- Base plate of a hospital cart's frame; 150 a year, indoors. Datum: cart's centre, x right, y rear, mm.
- Below: four 22 mm pillars with M8 threads at (±216,-208) and (±216,206). Worst load: 320 N on one.
- Above: uprights with M5 end threads at x ±195, y -150, -90, 75, 135.
- An electrical box lies on top, screwed M5 from above at (-135,-158), (17,-88), (-168,120), (15,120). Under it stand screw heads, up to 10.5 across and 3.3 high, at (-85,-75), (45,-140), (155,-140), (45,100), (155,100), (-145,55), (-75,55), (-22,30), (-22,54), (-40,100), (-16,100), (-143,104), (-73,104).
- A skirt hangs below, M5 from below at (±130,±212). Keep its air openings clear: 88 round at (-10,-140), with fan screw heads 41.25 off in x and y; slots 80 x 18 at (±70,-208), (0,208); 14 x 36 at (±200,±25).
- M5 earth (-120,185), M5 cover hook (0,-218), 20 mm cord grommet (200,166).
- Room: 500 x 490, corners R60.

Everything here lies in one plane, so the plate is a flat laser-cut blank of 5052 aluminium, with no bends.

Two things set its thickness. The tallest screw head under the box is 3.3 mm, and a 4 mm plate swallows it in a 12 mm hole, so the box lies flat. Strength agrees: a rear pillar stands 74 mm from the nearest upright screw. If 100 mm of plate shares the bending, 320 N x 74 mm / (100 x 4² / 6) gives 89 MPa, against a yield of about 195.

The outline is 480 x 460 mm with 36 mm corners. That keeps each pillar's axis at least 17 mm inside the edge.

Pillars and uprights bring their own threads, so they get clearance holes of 9 and 5.5 mm. Box, skirt, earth and hook are reached from one side only, so their ten holes are 6.4 mm, for pressed-in M5 nuts. The air openings repeat the skirt's exactly.

The part in build123d (millimetres):

```python
"""Floor. Heights count from the ground: the plate's underside lies at z = 190."""

from build123d import *

PAN_Y = 105
TOE_Y = -218
SKIRT_Z = (55, 190)
FAN_PITCH = 82.5
FAN_HOLE = 88
CASTOR_X = 216
CASTOR_Y = (-208, 206)
FLOOR = (480, 460, 4)
FLOOR_Z = SKIRT_Z[1] + FLOOR[2]
END_VENTS, END_VENT, SIDE_VENTS, SIDE_VENT = [(-70, -208), (70, -208), (0, 208)], (80, 18), (400, 50), (36, 14)
INTAKE_AT = (-10, -140)
CORE_Y = 30
COLUMN_X = 195
POST_Y = -120
HV_Z = FLOOR_Z
HV_SCREWS_AT = [(-135, -158), (17, -88), (-168, 120), (15, 120)]
GROMMETS = {"Small": 10, "Medium": 20, "Harness": 25, "Large": 32}  # their holes
CORD_AT = (200, 166)  # the mains cord rises behind the right rear upright
HV_UNITS = {
    "transformer": (-85, -75, (180, 180, 90), [(0, 0)]),
    "charger": (100, -20, (140, 280, 105), [(x, y) for x in (-55, 55) for y in (-120, 120)]),
    "capacitor": (-110, 55, (100, 56, 90), [(-35, 0), (35, 0)]),
    "choke": (-22, 42, (44, 44, 50), [(0, -12), (0, 12)]),
    "dump relay": (-28, 100, (40, 34, 50), [(-12, 0), (12, 0)]),
    "bleed resistor": (-108, 104, (90, 24, 22), [(-35, 0), (35, 0)]),
}
CLEAR = {3: 3.4, 4: 4.5, 5: 5.5, 6: 6.6, 8: 9, 12: 13}
CLINCH = {3: (4.2, 6.3, 1.5), 4: (5.4, 7.9, 2), 5: (6.4, 8.7, 2)}  # hole, body, height
X, Y, Z = Vector(1, 0, 0), Vector(0, 1, 0), Vector(0, 0, 1)
SIDES = (-1, 1)


def facing(point, way):
    """A place whose z points the given way: toward a screw's head, or out of a hole."""
    return Plane(point, x_dir=Y if abs(way.X) > 0.9 else X - way * way.X, z_dir=way).location


def unit_screws(units, z):
    return [facing((x + dx, y + dy, z), -Z) for x, y, _, holes in units.values() for dx, dy in holes]


PILLARS_AT = [(sx * CASTOR_X, y) for y in CASTOR_Y for sx in SIDES]
FEET_AT = [(sx * COLUMN_X, y + sy * CORE_Y) for y in (PAN_Y, POST_Y) for sx in SIDES for sy in SIDES]
SKIRT_SCREWS_AT = [(sx * 130, sy * 212) for sx in SIDES for sy in SIDES]
EARTH_AT, TOE_AT = (-120, 185), (0, TOE_Y)
FAN_HOLES = [(sx * FAN_PITCH / 2, sz * FAN_PITCH / 2) for sx in SIDES for sz in SIDES]
INTAKE_SCREWS_AT = [(INTAKE_AT[0] + x, INTAKE_AT[1] + y) for x, y in FAN_HOLES]
HV_UNIT_SCREWS = unit_screws(HV_UNITS, HV_Z)


def air_ways():
    """The vents and the fan's opening, alike in the floor and in the skirt under it."""
    with BuildSketch() as ways:
        with Locations(*END_VENTS):
            SlotOverall(*END_VENT)
        with GridLocations(*SIDE_VENTS, 2, 2):
            SlotOverall(*SIDE_VENT, rotation=90)
        with Locations(INTAKE_AT):
            Circle(FAN_HOLE / 2)
    return ways.sketch


with BuildPart() as floor:
    with BuildSketch(Plane.XY.offset(SKIRT_Z[1])):
        RectangleRounded(*FLOOR[:2], 36)
        heads = [(p.position.X, p.position.Y) for p in HV_UNIT_SCREWS]
        for d, spots in ((CLEAR[8], PILLARS_AT), (CLEAR[5], FEET_AT), (CLINCH[5][0], [*SKIRT_SCREWS_AT, *HV_SCREWS_AT, EARTH_AT, TOE_AT]), (12, [*heads, *INTAKE_SCREWS_AT]), (GROMMETS["Medium"], [CORD_AT])):
            with Locations(*spots):
                Circle(d / 2, mode=Mode.SUBTRACT)
        add(air_ways(), mode=Mode.SUBTRACT)
    extrude(amount=FLOOR[2])

result = floor.part
```
